- Seals and holds a servo's lead where it leaves the case.
- Lead: three 1 mm cores side by side, 3 x 1 mm overall, already soldered inside when this piece is fitted. Its other end has a plug, so it is threaded through this piece before it is soldered.
- Case: aluminium wall 0.8 mm thick, with a round-ended slot of 4.4 x 2.4 mm. The wall's inner face is the datum; a board stands 1 mm inside it. Outside, up to 3 mm is free.
- It must go in from outside, and stay there when the lead is pulled or pushed.
- Traces of grease, 0 to 45 °C, some dust.
- Needed: 2,000 a year.

Fitting from outside, with the lead already through, calls for something soft that snaps in. NBR stands the grease, and a two-plate mould parted at the flange makes it; the barb is stripped out of the mould.

The neck is 4.6 x 2.6 mm, 0.2 mm over the slot each way. The slot therefore squeezes the 0.8 mm of rubber above and below the lead by 0.1 mm, an eighth, and closes the 3 x 1 mm hole onto the cores. That grip alone would let the lead slip through at a firm pull, so once the piece is in, a drop of adhesive fixes the cores in the hole.

Inside the wall, a barb stands 0.3 mm out all round and takes a pull on the lead. It is 0.8 mm long, so it stops short of the board, and tapers to 4.3 x 2.3 mm to enter the slot. Outside, a 5.6 x 3.6 mm flange takes a push. A tapered nose carries the lead 1.2 mm further, so that it doesn't bend at the flange; the piece stands 2 mm out of the case.

The part in FreeCAD (millimetres):

```python
"""Grommet. z = 0 lies on the cavity's floor. It is pushed in from outside: the barb then takes a pull on the lead, and the flange a push."""

import math

import FreeCAD as App
import Part
from FreeCAD import Vector

THICK = 7
TOP_H = 6.5
MIDDLE_H = 6.5
BOTTOM_H = 9.5
SEAM_AT = TOP_H + MIDDLE_H
REAR_AT = SEAM_AT + BOTTOM_H
CAVITY_AT = REAR_AT - 0.8
LEAD_D = 1  # each of three cores, 28 AWG
EXIT_SLOT = (4.4, 2.4)
GROMMET_NECK = tuple(size + 0.2 for size in EXIT_SLOT)  # the slot squeezes its wall by an eighth, onto the lead
GROMMET_RIM = 0.5
GROMMET_BARB = 0.3
GROMMET_BARB_L = 0.8
GROMMET_BARB_TAPER = 30
GROMMET_FLANGE_T = 0.8
GROMMET_NOSE = 1.2
GROMMET_TAPER = 5


def slot(length, width, z, height, taper=0):
    """A round-ended bar from z to z + height, narrowing by taper degrees on the way."""
    x = (length - width) / 2
    r1 = width / 2
    r2 = r1 - abs(height) * math.tan(math.radians(taper))
    end_z = z + height

    def section(y1, y2):
        return Part.Face(Part.makePolygon([
            Vector(-x, y1, z),
            Vector(-x, r1, z),
            Vector(-x, r2, end_z),
            Vector(-x, y2, end_z),
            Vector(-x, y1, z),
        ]))

    middle = section(-r1, -r2).extrude(Vector(2 * x, 0, 0))
    left = section(0, 0).revolve(Vector(-x, 0, 0), Vector(0, 0, 1), 180)
    right = left.rotated(Vector(0, 0, 0), Vector(0, 0, 1), 180)
    return middle.multiFuse([left, right]).removeSplitter()


wall = REAR_AT - CAVITY_AT
barb = slot(*(size + 2 * GROMMET_BARB for size in GROMMET_NECK), 0, GROMMET_BARB_L, GROMMET_BARB_TAPER)
neck = slot(*GROMMET_NECK, 0, -wall)
flange = slot(*(size + 2 * GROMMET_RIM for size in GROMMET_NECK), -wall, -GROMMET_FLANGE_T)
nose = slot(*GROMMET_NECK, -wall - GROMMET_FLANGE_T, -GROMMET_NOSE, GROMMET_TAPER)
lead = slot(3 * LEAD_D, LEAD_D, -THICK, 2 * THICK)

grommet = barb.multiFuse([neck, flange, nose]).removeSplitter()
grommet = grommet.cut(lead).removeSplitter()

result = grommet
Part.show(result)
```
